A spring-loaded jaw holds a microplate in its nest by the rear edge, also upside down. From the middle of that edge, on the surface that carries the nest, the plate's flange lies 4 to 6.4 mm high; two 5.92 mm guide rods with M3 threads in their ends stand 20 mm to each side at 9 mm height and end 8 mm behind the edge, with 8 mm springs round them that press on the jaw with up to 16 N together. A 2 mm friction lining will be glued to the jaw's front so that it grips at the edge itself, the nest leaves a gap 64 mm wide, nothing may stand over 18 mm high, and 400 jaws are needed a year.

Between the lining's back and the rod ends there are 6 mm, and that is the jaw's thickness. I mill it from 6061 as a bar 60 mm wide and 14 mm high, which leaves 2 mm on each side in the nest's gap. It starts 1 mm above the carrying surface, so it never rubs there, and ends at 15 mm.

The rods are held by M3 screws from the front. Their heads are 3 mm high and sit in counterbores 3.2 mm deep, so the lining lies flat over them. That leaves 2.8 mm of metal under each head, plenty for 8 N a side.

The springs press straight on the flat back round the rods, so no seats are needed. Tumbling breaks the edges, and clear anodising stands up to water and wiping.

The model, in FreeCAD:

```python
"""Jaw."""

import FreeCAD as App
import Part
from FreeCAD import Vector

Y = Vector(0, 1, 0)
CLEAR = {3: 3.4, 4: 4.5, 5: 5.5, 8: 9}
COUNTERBORE = {3: 6.2, 4: 8, 5: 10, 8: 15}

JAW_W = 60
JAW_T = 8
RODS = [(-20, 9), (20, 9)]
PAD_T = 2


def counterbored(shape, spots, d, depth=4):
    tools = []
    for x, z in spots:
        point = Vector(x, PAD_T, z)
        tools.append(Part.makeCylinder(CLEAR[d] / 2, JAW_T, point, Y))
        tools.append(Part.makeCylinder(COUNTERBORE[d] / 2, depth, point, Y))
    return shape.cut(tools)


def make_jaw():
    jaw = Part.makeBox(JAW_W, JAW_T - PAD_T, 14, Vector(-JAW_W / 2, PAD_T, 1))
    corners = [e for e in jaw.Edges if e.BoundBox.YLength > 1]
    jaw = jaw.makeFillet(2, corners)
    return counterbored(jaw, RODS, 3, 3.2)


result = make_jaw()
Part.show(result)
```
